One a year: the frame of a lift-off lid over a robot's electronics. It holds a clear pane, 198 × 458 × 2 mm. Datum: the body's rear face y = 0, its top z = 0, mid-plane x = 0.

- Body: skins at x ±93.3; screw heads reach ±96.2, down to z −16.
- Hood in front: 210 wide, rear face y 490. A slot in its 4 mm wall, x ±97, z 0 to 10.5, takes the lid's front end.
- Lid switch: 4 mm plunger at x 0, z 7, tip at y 490; its body, 10 across, starts at y 498. It closes after 1.5 of 8 mm travel and must be closed only with the lid on.
- Rear flap: its lip lies over y 0 to 5.5, underside z 12.5, and holds the lid down.

Water should run off the top. It's used in sun and lifted by hand, without tools. Our filament printer takes 250 mm.

The lid spans nearly 490 mm, so it can't be filament-printed in one piece. I sinter it from PA12. Bare PA12 turns brittle in the sun, so the frame gets a coat of UV-resistant paint. It's painted all over before the pane goes in, as the sun also reaches the ledge through the pane.

The frame is 488 mm long, which leaves 1 mm at each end, and 210 mm wide to match the hood. It is 10 mm thick, with bars 12 mm wide at sides and rear and 30 at the front. The pane lies in a rebate 2 mm deep, flush with the top, so that no rim holds water back. It has 1 mm of play all round, because a sintered piece this long may miss its size and the pane moves with heat. Left open, that play is a groove 2 mm deep, which holds water and lets it under the pane to the electronics. So the pane is bedded on its ledge in a thin bead of neutral-cure silicone, and the groove is filled flush with the same; this also holds the pane when the lid is lifted. Pressed down well, the pane stands at most a few tenths of a millimetre proud, which holds no water back.

At the sides, skirts 4 mm thick reach 18 mm below the body's top. They clear the screw heads by nearly 5 mm and hide them.

A tongue, 186 mm wide and 8 mm long, enters the hood's slot and holds the front down. A notch in its end takes the switch's plunger, and the notch's floor presses it in by 5 mm. At the rear a ridge 2 mm high fills the gap under the flap's lip to within 0.5 mm.

The model, in OpenSCAD, leaves out the paint and the silicone, which are put on by hand:

```openscad
// Lid frame, painted all over against the sun. y = 0 is its rear end, z = 0 its upper face.

$fn = 96;
eps = 0.01;

HOOD_W = 210;
LID_L = 488;
LID_BAR = 12;
LID_FRONT_BAR = 30;
LID_T = 10;
LID_SKIRT = 28;
LID_TONGUE = [186, 8];
PANE_T = 2;
PANE_LAP = 6;
PANE_PLAY = 1;  // filled with silicone, which isn't drawn

PANE = [HOOD_W - 2 * (LID_BAR - PANE_LAP), LID_L - LID_BAR - LID_FRONT_BAR + 2 * PANE_LAP];
PANE_Y = (LID_L + LID_BAR - LID_FRONT_BAR) / 2;

half = HOOD_W / 2;
skirt_wall = 4;
edge = 1.5;  // chamfer

module block(x0, x1, y0, y1, z0, z1) {
    translate([x0, y0, z0])
        cube([x1 - x0, y1 - y0, z1 - z0]);
}

module blank() {
    translate([0, LID_L, 0])
        rotate([90, 0, 0])
            linear_extrude(LID_L)
                polygon([
                    [-half, -LID_SKIRT], [half, -LID_SKIRT],
                    [half, -edge], [half - edge, 0],
                    [edge - half, 0], [-half, -edge]
                ]);
}

module tongue() {
    end = LID_L + LID_TONGUE[1];
    bottom = 1 - LID_T;
    difference() {
        rotate([90, 0, 90])
            linear_extrude(LID_TONGUE[0], center = true)
                polygon([
                    [LID_L - eps, bottom], [end - edge, bottom],
                    [end, bottom + edge], [end, -edge],
                    [end - edge, 0], [LID_L - eps, 0]
                ]);
        // the notch's floor presses the lid switch in by 5
        block(-10, 10, LID_L + 6, end + eps, -LID_T, eps);
    }
}

difference() {
    blank();
    block(skirt_wall - half, half - skirt_wall, -eps, LID_L + eps, -LID_SKIRT - eps, -LID_T);
    block(LID_BAR - half, half - LID_BAR, LID_BAR, LID_L - LID_FRONT_BAR, -LID_T - eps, eps);
    // the pane lies flush in its rebate, so that rain runs off
    translate([-PANE[0] / 2 - PANE_PLAY, PANE_Y - PANE[1] / 2 - PANE_PLAY, -PANE_T])
        cube([PANE[0] + 2 * PANE_PLAY, PANE[1] + 2 * PANE_PLAY, PANE_T + eps]);
}
block(3 - half, half - 3, 0, 3, -eps, 2);  // a dam under the flap's lip
tongue();
```
